This is the housing of a small 24 V motor, and carries all its parts. Depths run rearward from the mounting face; angles start at the plug.

- Mount: six M2 threads on a 15 mm circle, at 30° and every 60°. Screws enter up to 2 mm, at 0.2 N m. Pilot 6.2 mm across, 1.5 mm high, for a hole chamfered 0.5 mm.
- Front bush: 5.24 mm across, pressed in from inside; its flange seats at depth 0.7.
- Stator: 22.75 mm across, bonded in from the rear. Its feet stand at depth 0.7, in pairs 3.3 mm apart at 60°, 180° and 300°, outside radius 9.0. Coils start at depth 2.25.
- Rear cover: 23.65 mm across, edge at depth 15.8, shoulder at 17.5 with a 0.8 mm corner. It must line up the rear bearing and hold against 50 N rearward.
- Assembly tools need an angular reference at the open end.
- Conducts 3 W to the mount; dry indoor air.
- Room: 27 mm across.
- 200,000 a year.

One piece must locate both bearings and conduct heat, at a volume that pays for a drawing die. I draw it from 0.7 mm DC01 and plate it with zinc.

The sheet alone is too thin for M2, so each hole's metal is drawn into a 0.4 mm collar. That gives 1.1 mm in all, 2.5 full turns behind the chamfer, and ends well before the coils. The pilot is a drawn boss with a 5.2 mm bore, which holds the bush 0.04 mm tight.

The 22.8 mm bore lets the stator slide in with 0.05 mm for the bond, so the can keeps its shape. At depth 15.8 it steps out to a 23.6 mm mouth. The cover is 0.05 mm tight there and squares itself on a ledge 0.25 mm wide. Tapers lead both in.

The rim runs to depth 18, past the cover's shoulder, and is staked over it in four places. A 2 x 2 mm notch gives the angle. The face also has a plain hole and two dimples.

The part in build123d (millimetres):

```python
"""Can."""

import math
from build123d import *

SHEET = 0.7
CAN_D, CAN_L, CAN_CORNER = 24.2, 18.0, 1.0
BAND_D, BAND_AT, BAND_RAMP = 24.4, 15.6, 0.2
BOSS_D, BOSS_BORE, BOSS_H, BOSS_ROOT, BOSS_LIP = 6.2, 5.2, 1.5, 0.3, 0.15
BOSS_THROAT = 0.3  # restruck tight, so that the boss grips its bush over 1.4
MOUNT_D = 2.0
MOUNT_CIRCLE = 15.0
MOUNTS = 6
MOUNT_START = 30
MOUNT_MOUTH = 0.1
COLLAR_D, COLLAR_H = 2.65, 0.4  # drawn from the hole's own metal: 2.75 turns of thread, for screws that enter 2 at most and take 0.2 N m
MARK_CIRCLE, PLAIN_HOLE_D = 17.5, 1.7
DIMPLE_R, DIMPLE_DEPTH, DIMPLES, DIMPLE_START = 1.5, 0.3, 2, 60
NOTCH_W, NOTCH_DEPTH = 2.0, 2.0
STAKE_W, STAKE_DEPTH, STAKES, STAKE_START = 1.6, 0.4, 4, 45
LUG_W, STAKE_REACH = 1.4, 0.45  # what a stake lays over the cover's shoulder
MOUTH_D, LEAD_IN, LEAD_IN_L = 23.6, 0.15, 0.4  # seat of the cover, and the tapers that lead cover and stator in
CAN_BORE = CAN_D - 2 * SHEET
SEAT_AT = BAND_AT + BAND_RAMP
BODY_L = 19.0
COVER_SHEET = 0.5
COVER_CORNER = 0.8
SHOULDER_AT = 17.5
COVER_D = MOUTH_D + 0.05  # the can's mouth centres the cover and its ledge squares it, which lines up the two bushes
PANEL_D, PANEL_FOOT_D, PANEL_ROOT = 18.8, 20.8, 0.3
ON_BASE = (Align.CENTER, Align.CENTER, Align.MIN)
FROM_X = (Align.MIN, Align.CENTER, Align.MIN)


def outline(corners, plane=Plane.XY):
    """A sketch through corners (x, y), rounded where they are (x, y, radius)."""
    points = [corner[:2] for corner in corners]
    clockwise = sum(a[0] * b[1] - a[1] * b[0] for a, b in zip(points, points[1:] + points[:1])) < 0
    with BuildSketch() as sketch:
        Polygon(*(points[::-1] if clockwise else points), align=None)
        for x, y, *radius in corners:
            if radius:
                fillet(sketch.vertices().sort_by_distance((x, y, 0))[0], radius[0])
    return plane * sketch.sketch


def section(corners):
    """A half section (radius, depth) to revolve about the axis."""
    return outline(corners, Plane.XZ)


def at_angles(angles, radius=0, depth=0):
    return [Rot(Z=angle) * Pos(radius, 0, depth) for angle in angles]


def rims(part, diameter):
    """The round edges of that diameter, from the front to the rear."""
    return part.edges().filter_by(GeomType.CIRCLE).filter_by(lambda edge: abs(2 * edge.radius - diameter) < 1e-4).sort_by(Axis.Z)


CAN_OUTSIDE = [(BOSS_D / 2, 0, BOSS_ROOT), (CAN_D / 2, 0, CAN_CORNER), (CAN_D / 2, BAND_AT), (BAND_D / 2, SEAT_AT)]
CAN_INSIDE = [(BOSS_BORE / 2, SHEET, BOSS_THROAT), (CAN_BORE / 2, SHEET, CAN_CORNER - SHEET), (CAN_BORE / 2, SEAT_AT - LEAD_IN_L),
              (CAN_BORE / 2 + LEAD_IN, SEAT_AT), (MOUTH_D / 2, SEAT_AT), (MOUTH_D / 2, CAN_L - LEAD_IN_L), (MOUTH_D / 2 + LEAD_IN, CAN_L)]
COVER_OUTSIDE = [(BOSS_D / 2, BODY_L, BOSS_ROOT), (PANEL_D / 2, BODY_L, PANEL_ROOT + COVER_SHEET), (PANEL_FOOT_D / 2, SHOULDER_AT, PANEL_ROOT), (COVER_D / 2, SHOULDER_AT, COVER_CORNER)]
DIMPLE_CENTRES = at_angles([DIMPLE_START + k * 360 / DIMPLES for k in range(DIMPLES)], MARK_CIRCLE / 2, DIMPLE_DEPTH - DIMPLE_R)
MOUNT_PLACES = at_angles([MOUNT_START + k * 360 / MOUNTS for k in range(MOUNTS)], MOUNT_CIRCLE / 2)


def dimple_bump():
    """What a dimple raises inside the can, about the dimple's centre."""
    with BuildPart() as bump:
        Sphere(DIMPLE_R + SHEET)
        split(bisect_by=Plane.XY.offset(DIMPLE_R - DIMPLE_DEPTH + SHEET / 2))
    return bump.part


staked = True

with BuildPart() as can:
    revolve(section([(BOSS_D / 2, -BOSS_H, BOSS_LIP), *CAN_OUTSIDE, (BAND_D / 2, CAN_L), *CAN_INSIDE[::-1], (BOSS_BORE / 2, -BOSS_H)]), Axis.Z)
    with Locations(*MOUNT_PLACES):
        Cylinder(COLLAR_D / 2, SHEET + COLLAR_H, align=ON_BASE)
        Hole(MOUNT_D / 2, SHEET + COLLAR_H)
    chamfer(rims(can, MOUNT_D).group_by(Axis.Z)[0], MOUNT_MOUTH)
    with Locations((MARK_CIRCLE / 2, 0)):
        Hole(PLAIN_HOLE_D / 2, SHEET)
    with Locations(*DIMPLE_CENTRES):
        add(dimple_bump())
        Sphere(DIMPLE_R, mode=Mode.SUBTRACT)
    with Locations((CAN_BORE / 2 - SHEET, 0, CAN_L - NOTCH_DEPTH)):
        Box(4 * SHEET, NOTCH_W, NOTCH_DEPTH, align=FROM_X, mode=Mode.SUBTRACT)
    if staked:
        # The rim is driven down and inward, over the cover's shoulder.
        lug = section([(MOUTH_D / 2 - STAKE_REACH, SHOULDER_AT - COVER_CORNER), (BAND_D / 2, SHOULDER_AT - COVER_CORNER), (BAND_D / 2, CAN_L), (MOUTH_D / 2 - STAKE_REACH, CAN_L)])
        lug -= section([(0, SEAT_AT), (COVER_D / 2, SEAT_AT), COVER_OUTSIDE[-1], (0, SHOULDER_AT)])
        sweep_angle = math.degrees(LUG_W / (MOUTH_D / 2))
        for k in range(STAKES):
            revolve(lug.rotate(Axis.Z, STAKE_START + k * 360 / STAKES - sweep_angle / 2), Axis.Z, sweep_angle)
        with Locations((0, 0, CAN_L - STAKE_DEPTH)), PolarLocations(MOUTH_D / 2, STAKES, STAKE_START):
            Box(4 * STAKE_REACH, STAKE_W, STAKE_DEPTH, align=ON_BASE, mode=Mode.SUBTRACT)

result = can.part
```
